An upright support holds the shot cylinder of a die casting machine; four rods tie it to the fixed platen. Positions are (y, z) in mm from the shot axis, depths from the front face.

- Cylinder in front: spigot 140 x 51, twelve M20 screws on a 244 circle.
- Valve block behind: spigot 140 x 20, six M24 screws at y ±183, z 0 and ±65.
- Both spigots' seals are 141.6 wide when free; a 90 way joins them, with oil at up to 429 bar.
- Rods M80 at (±76, 580) and (±188, -243), with nuts 112 x 54 behind and lock nuts 140 x 65 in front.
- Hoses pass at (55, -170), 14 thick, and (141, -146), 28 thick with an elbow.
- It stands at z -410, where a jack (M24, y 0) and two posts (M36, y ±215) enter at depth 65.
- An accumulator starts at depth 133, side plates at y ±307.
- A cable clamp (M6) enters the side at y 300, z 30, depth 80.
- Load: 407 kN rearward, 200,000 times a year.
- Make 60 a year.

Bending between the rods sizes this plate. The upper pair takes 407 kN x 243 / 823 = 120 kN, which bends the section through the shot axis with 120 kN x 580 mm = 70 kNm. Less the bore and two screw holes, 412 mm of the 600 mm width remains there. At 130 mm thick that gives 70,000,000 / (412 x 130² / 6) = 60 MPa. The oil's 429 bar adds about 45 MPa at the wall of the 90 way. Even their sum, 105 MPa, is low enough for 200,000 pulses a year.

I flame cut it from C45 plate, so no weld lies in the force's path. It is stress relieved before it is milled and bored, so that it stays true.

Both 140 mm seats open to 143 mm at the mouth, wider than the free seals, which would otherwise be cut. The rear seat is 22 mm deep, so the block's face seats before its spigot. The front seat is 52 mm deep: at 51 mm it would be only as deep as its spigot, and the cylinder's flange might stand off.

The accumulator stands 3 mm behind the plate. The rod nuts therefore sink into recesses 114 mm wide and 56 mm deep. Holes of 30 and 80 mm pass the hoses, the larger one with its elbow.

The part in CadQuery (millimetres):

```python
"""Shot support."""

import cadquery as cq


def grid(us, vs):
    return [(u, v) for u in us for v in vs]


SIDES = (-1, 1)  # the way inward from the back face, and from the front face
AXIS_Z, SHOT_DROP = 940, 175
SHOT_Z = AXIS_Z - SHOT_DROP
SUPPORT_T = 130
SHOT_BASE_H = 355
LIFT_POSTS_Y = (-215, 215)
SUPPORT_Y, SUPPORT_Z, SUPPORT_CHAMFER = 300, (SHOT_BASE_H - SHOT_Z, 698), 5
TOP_RODS = grid((-76, 76), (580,))
LOW_RODS = grid((-188, 188), (-243,))
ROD_END_D = 80
BARREL_SEAT = 52  # 1 mm deeper than the cylinder's spigot, so that its flange seats first
BARREL_SCREWS = (122, 15, 360, 12)  # radius, start angle, sweep, count
OUTLET_Y = 105
BLOCK_SCREWS = grid((-183, 183), (-65, 0, 65))
SPIGOT_D = 140
BLOCK_SPIGOT = 20
CHAMBER_D = 90
PILOT_LINE = (55, -170)
RESET_PORT = (36, -146)
SUPPORT_CLAMP = (80, 30)
ELBOW_ENDS = {"G1/2": (50, 0, 32), "G3/4": (56, 0, 36)}
RESET_LINE = (OUTLET_Y + ELBOW_ENDS["G3/4"][2], RESET_PORT[1])


def bore_lead(bore, face, inward):
    """The cone of 20 degrees at a bore's mouth, which opens wider than a free seal."""
    r, wider, long = bore / 2, 1.5, 4
    end = face + inward * long
    return (
        cq.Workplane("XY")
        .polyline([(face, 0), (face, r + wider), (end, r), (end, 0)])
        .close()
        .revolve(360, (0, 0, 0), (1, 0, 0))
    )


def make_shot_support():
    """Origin: on the shot axis, in the face toward the die."""
    (low, top), y, corner = SUPPORT_Z, SUPPORT_Y, 100
    front = cq.Workplane("YZ")
    back = cq.Workplane("YZ", origin=(SUPPORT_T, 0, 0))
    under = cq.Workplane("XY", origin=(0, 0, low))
    over = cq.Workplane("XY", origin=(0, 0, top))
    side = cq.Workplane("XZ", origin=(0, y, 0))

    body = (
        cq.Workplane("YZ")
        .polyline([
            (-y, low), (y, low), (y, top - corner),
            (y - corner - 15, top), (corner + 15 - y, top), (-y, top - corner),
        ])
        .close()
        .extrude(SUPPORT_T)
        .faces("<X or >X")
        .edges("not <Z")
        .chamfer(SUPPORT_CHAMFER)
    )

    body = (
        body
        .cut(front.pushPoints(TOP_RODS + LOW_RODS).circle((ROD_END_D + 1) / 2).extrude(SUPPORT_T))
        .cut(back.pushPoints(TOP_RODS + LOW_RODS).circle(114 / 2).extrude(-56))
        .cut(front.circle(CHAMBER_D / 2).extrude(SUPPORT_T))
        .cut(front.pushPoints([PILOT_LINE]).circle(30 / 2).extrude(SUPPORT_T))
        .cut(front.pushPoints([RESET_LINE]).circle(80 / 2).extrude(SUPPORT_T))  # passes the hose with its elbow
        .cut(front.circle(SPIGOT_D / 2).extrude(BARREL_SEAT))
        .cut(back.circle(SPIGOT_D / 2).extrude(-(BLOCK_SPIGOT + 2)))
    )
    for face, s in zip((SUPPORT_T, 0), SIDES):
        body = body.cut(bore_lead(SPIGOT_D, face, s))

    return (
        body
        .cut(front.polarArray(*BARREL_SCREWS).circle(20 / 2).extrude(42))
        .cut(back.pushPoints(BLOCK_SCREWS).circle(24 / 2).extrude(-48))
        .cut(under.pushPoints(grid([SUPPORT_T / 2], LIFT_POSTS_Y)).circle(36 / 2).extrude(55))
        .cut(under.pushPoints([(SUPPORT_T / 2, 0)]).circle(24 / 2).extrude(45))
        .cut(over.pushPoints([(SUPPORT_T / 2, 0)]).circle(24 / 2).extrude(-45))  # eye bolt M24
        .cut(side.pushPoints([SUPPORT_CLAMP]).circle(6 / 2).extrude(16))
    )


result = make_shot_support()
```
